This is the tabletop of a small bench rig. A bending arm stands on its middle, three cord drives hang below it and four legs carry it. Positions are in mm from the centre of the top face.

- Legs: 20 mm square, outer faces 200 apart. Their brackets bring M5 screws up from below at (±70, ±90) and (±90, ±70), reaching 5 mm past the brackets.
- Drives: two M3 threads each, at (9, 49.5) and (39, 49.5), repeated at 120° and 240° about the centre.
- Arm's hub: a 13.95 mm spigot at the centre and three M3 threads at radius 11, at 60°, 180° and 300°.
- Three 3 mm cord liners pass through at radius 12, at 0°, 120° and 240°.
- Each cord pulls up to 60 N between drive and arm.
- Leads slide over the top, so no screw may stand proud there.
- Mass up to 700 g; the rig is lifted by the edges.
- Dry indoor use; 3 a year.

The mass limit settles the material: 200 x 200 x 5 mm weighs 0.54 kg in aluminium and 1.57 kg in steel. The square just covers the legs.

Five millimetres also suits the screws. The leg screws reach 5 mm past their brackets, so they fill the tapped M5 holes and end flush with the top. The drives' holes are countersunk from above, which keeps the heads out of the way of the leads.

The blank is laser cut from 6061-T6. The holes that locate hub and drives are then milled in one set-up, because the cords must line up from drive to arm. The centre hole is 14 mm, 0.05 mm over the spigot, and it alone centres the hub; the three screw holes round it have 3.4 mm of clearance bore. The liners get 3.2 mm holes. A 0.3 mm chamfer breaks the top edge, and tumbling breaks the lower one for the hands that lift it.

The model, in build123d:

```python
"""Top plate."""

import math
from build123d import *

DECK = 124  # the plate's top, over the bench
PLATE_W, PLATE_T, PLATE_R, PLATE_BREAK = 200, 5, 1.5, 0.3
LEG_W = 20
LEG_AT = (PLATE_W - LEG_W) / 2
UNDER = DECK - PLATE_T
GUSSET_UP_AT = 10  # the screw into the plate, from the leg's face
M3_CLEAR = 3.4
M3_SINK = 6.72
TENDONS = {"A": 0, "B": 120, "C": 240}
TENDON_R = 12
HUB_SCREW_R = 11
PILOT_D = 14
LINER_SEAT = 3.2
MOTOR_SIDE = 24
BRACKET_HOLES, BRACKET_HOLES_AT = 30, 49.5


def polar(r, angle, z=0):
    return Vector(r * math.cos(math.radians(angle)), r * math.sin(math.radians(angle)), z)


def point(place, *at):
    return (place * Pos(*at)).position


GUSSETS = [Rot(0, 0, quarter) * Pos(side * (LEG_AT - LEG_W / 2), -LEG_AT, UNDER) * Rot(0, 0, 90 + side * 90)
           for quarter in (0, 90, 180, 270) for side in (-1, 1)]
GUSSET_TAPS = [tuple(point(g, GUSSET_UP_AT, 0, 0))[:2] for g in GUSSETS]
BRACKET_SINKS = [tuple(point(Rot(0, 0, a + 90), BRACKET_HOLES_AT, -MOTOR_SIDE + s * BRACKET_HOLES / 2, 0))[:2]
                 for a in TENDONS.values() for s in (-1, 1)]
TENDON_SPOTS = [tuple(polar(TENDON_R, a))[:2] for a in TENDONS.values()]
HUB_SPOTS = [tuple(polar(HUB_SCREW_R, a + 60))[:2] for a in TENDONS.values()]

with BuildPart() as plate:
    with BuildSketch():
        RectangleRounded(PLATE_W, PLATE_W, PLATE_R)
    extrude(amount=-PLATE_T)
    chamfer(plate.edges().group_by(Axis.Z)[-1], PLATE_BREAK)
    with Locations(GUSSET_TAPS):
        Hole(5 / 2)  # M5
    with Locations(BRACKET_SINKS):
        CounterSinkHole(M3_CLEAR / 2, M3_SINK / 2, counter_sink_angle=90)
    Hole(PILOT_D / 2)  # the holes under the root hub
    with Locations(HUB_SPOTS):
        Hole(M3_CLEAR / 2)
    with Locations(TENDON_SPOTS):
        Hole(LINER_SEAT / 2)

result = plate.part
```
